- Insulates one side of a coil in a 200 V motor from the steel core and from the next phase, which shares the slot.
- Core: 110 mm long, 12 teeth, each 16.5 mm wide.
- Measured from the motor's axis along the tooth, the slot runs from 57.7 to 70.5 mm beside it. A flat across the slot's back lies 71.7 mm from the axis. Mouth 4 mm wide, corners R0.5.
- The neighbouring coil's half begins at the slot's middle, 15° from the tooth's.
- The coil is wound after the liner is in; its copper starts 0.3 mm from the tooth.
- The core is a chain of teeth, with a thin hinge at the rim behind each slot. It is rolled open for winding, and closed again once the coils are on.
- Winding kept below 130 °C, then varnished.
- 72,000 a year.

Film takes the least room from the copper, so the liner is 0.2 mm PET, folded off the roll and cut to length. PET stands the 130 °C limit. With 0.05 mm of play on either side, the film just fills the 0.3 mm beside the tooth.

One strip goes all the way round the coil side: under the tooth's tip, along the tooth, across the back and down the slot's middle. The last run separates the two phases, so no extra divider is needed.

The strip has to be open for winding. Its two ends are therefore a lip and a flap, folded shut afterwards, and they overlap by about 3 mm behind the mouth.

It is 114 mm long and stands 2 mm out of each end of the core, as creepage distance. Bends of 0.4 mm outside radius follow the slot's R0.5 corners.

The model, in CadQuery:

```python
"""Slot liner. Wraps a coil side all round, against the core and against the next phase; lip and flap are folded shut after winding."""

from math import cos, radians, sin, tan
import cadquery as cq

SHEET_T = 0.5
SHEETS = 220
STACK_L = SHEETS * SHEET_T
TEETH = 12
TOOTH_W = 16.5
SLOT_FROM = 57.7
SLOT_TO = 70.5
SLOT_BACK = 71.7  # a flat across each slot's back keeps the yoke from saturating at its hinge
LINER_T, LINER_R, LINER_LAP, LINER_PLAY, LINER_OUT = 0.2, 0.2, 4, 0.05, 2
LINER_L = STACK_L + 2 * LINER_OUT


def outline(*corners):
    """A polygon; a third number rounds that corner."""
    points = [c[:2] for c in corners]
    shape = cq.Sketch().polygon([*points, points[0]])
    for x, y, radius in (c for c in corners if len(c) == 3):
        shape.reset().vertices(cq.selectors.NearestToPointSelector((x, y, 0))).fillet(radius)
    return shape.reset()


def slot_edge(radius, inset):
    """The point at this x that lies inset from the middle of the slot above a tooth along x."""
    half = radians(180 / TEETH)
    return radius, radius * tan(half) - inset / cos(half)


def slot_back(inset, aside):
    """Half the flat at that slot's back, inset from the yoke: where it starts, and where it ends aside of the slot's middle."""
    half, x, back = radians(180 / TEETH), SLOT_TO - inset, SLOT_BACK - inset
    return [(x, (back - x * cos(half)) / sin(half)), slot_edge(back * cos(half) + aside * sin(half), aside)]


def liner_path(inset):
    """Round one coil side: from the lip, under the tooth's tip, along tooth and yoke, to the flap that tucks in behind the lip."""
    inner, outer, side, tucked = SLOT_FROM + inset, SLOT_TO - inset, TOOTH_W / 2 + inset, inset + LINER_T + LINER_PLAY
    return [slot_edge(SLOT_FROM + LINER_LAP, inset), slot_edge(inner, inset), (inner, side), (outer, side), *slot_back(inset, tucked), slot_edge(SLOT_FROM + 1, tucked)]


def skin(inset, radius):
    first, *bends, last = liner_path(inset)
    return [first, *[(*c, radius) for c in bends], last]


liner = (
    cq.Workplane("XY")
    .placeSketch(outline(*skin(LINER_PLAY, LINER_R + LINER_T), *skin(LINER_PLAY + LINER_T, LINER_R)[::-1]))
    .extrude(LINER_L)
)

result = liner
```
